Inside the roll joint of a robot arm, a bundle of wires and two 3 mm air hoses passes through a hollow shaft that spins at up to 4,583 rpm. This part keeps the bundle off the shaft, and turns with the slow output flange. Take the flange's outer face as datum. It has a recess 28 mm across and 2 mm deep, then an 18.2 mm hole 1 mm long with a 0.5 mm chamfer at its mouth. Behind it the spinning shaft's 19 mm bore runs from 3.5 to 65 mm below the datum. The forearm closes the recess with a flat face that has a 20 mm hole. The bundle should have as wide a way as possible, with no sharp edge where it leaves toward the forearm. Yearly need: 4,000.

A thin tube with a flange does the job, and the forearm traps the flange in the recess, so no screws are needed. I mould it in acetal, which is slippery against the wires and harmless if it ever brushes the shaft.

The flange is 26 mm across and 1.9 mm thick. That leaves 1 mm all round in the recess for the remains of the gate, and 0.1 mm in depth. A flange of the full 2 mm would leave nothing: moulded 0.05 mm too thick, it would hold the forearm off the output flange, where it must bolt down flat. The 0.1 mm of play lets the tube's far end swing about 0.3 mm, well within its gap to the shaft. The tube is 18 mm across under the flange, where the 18.2 mm hole centres it, and narrows to 15.4 mm at the far end. This taper frees it from the mould and widens the gap to the spinning bore from 0.5 to 1.8 mm, where the tube can sway most.

The wall is 1.2 mm, so the narrowest way through is 13 mm. The tube is 67 mm long and ends 2 mm past the shaft, so no wire can touch the shaft's rim. A 0.6 mm fillet strengthens the flange's root, and a 1.8 mm radius rounds the mouth.

CAD program (FreeCAD, mm):

```python
"""R cable tube."""

import math
import FreeCAD as App
import Part
from FreeCAD import Vector

length, bore, tail = 44, 19, 21
TUBE_LIP = (3.5, 1.9)  # a cable tube's flange: how far it stands over the gear's bore, thickness (its recess is 2 deep)
TUBE_WALL, TUBE_TAPER, TUBE_GAP = 1.2, 1.3, 0.5
TUBE_ROOT = 0.6


def tube_profile():
    r, lip, end = bore / 2 - TUBE_GAP, bore / 2 + TUBE_LIP[0], -length - tail - 2
    tip = r - TUBE_TAPER
    points = [(tip, end), (r, -TUBE_LIP[1]), (lip, -TUBE_LIP[1]), (lip, 0), (r - TUBE_WALL, 0), (tip - TUBE_WALL, end)]
    return [Vector(x, 0, z) for x, z in points]


def round_corner(before, corner, after, radius):
    """Start, middle and end of the arc that rounds a corner."""
    a = (before - corner).normalize()
    b = (after - corner).normalize()
    half = a.getAngle(b) / 2
    reach = radius / math.tan(half)
    middle = corner + (a + b).normalize() * (radius / math.sin(half) - radius)
    return corner + a * reach, middle, corner + b * reach


profile = tube_profile()
root = round_corner(*profile[0:3], TUBE_ROOT)
mouth = round_corner(*profile[3:6], TUBE_ROOT + TUBE_WALL)

section = Part.Wire([
    Part.makeLine(profile[0], root[0]),
    Part.Arc(*root).toShape(),
    Part.makeLine(root[2], profile[2]),
    Part.makeLine(profile[2], profile[3]),
    Part.makeLine(profile[3], mouth[0]),
    Part.Arc(*mouth).toShape(),
    Part.makeLine(mouth[2], profile[5]),
    Part.makeLine(profile[5], profile[0]),
])
tube = Part.Face(section).revolve(Vector(0, 0, 0), Vector(0, 0, 1), 360)

result = tube
Part.show(result)
```
